Four open ends of rectangular steel tube need closing on every arm, 240 a year in all. The tube is 200 x 100 mm outside with a 4 mm wall and 8 mm outer corner radius, sawn square.

The closure carries no load. It keeps dirt out of the tube and gives the arm a clean end that people can brush past. It is put on while the arm is being welded, when the air inside gets hot and has to escape. It must not stand out past the tube's sides, and neither must whatever joins it, because the tube runs inside a fork.

With no load to carry, cheap S235 sheet, 3 mm thick, will do; it is laser-cut, so the outline costs nothing extra.

The cap lies on the tube's end face and measures 196 x 96 mm, so its edge runs along the middle of the 4 mm wall. That leaves a 2 mm step all round, and the weld bead fills the step instead of standing out past the sides. The corners have a 6 mm radius, which keeps the step even round the tube's 8 mm corners.

A 6 mm hole in the middle lets hot air out during welding; without it, the pressure would blow through the last bead that closes the tube.

CAD program (OpenSCAD, mm):

```openscad
// Bar cap.

$fn = 96;

eps = 0.01;

BAR_W = 200;
BAR_H = 100;
BAR_WALL = 4;
BAR_R = 8;
BAR_CAP_T = 3;
BAR_CAP_VENT_D = 6;  // vent

module centred(w, h, r) {
    offset(r = r)
        square([w - 2 * r, h - 2 * r], center = true);
}

difference() {
    linear_extrude(height = BAR_CAP_T)
        centred(BAR_W - BAR_WALL, BAR_H - BAR_WALL, BAR_R - BAR_WALL / 2);

    translate([0, 0, -eps])
        cylinder(d = BAR_CAP_VENT_D, h = BAR_CAP_T + 2 * eps);
}
```
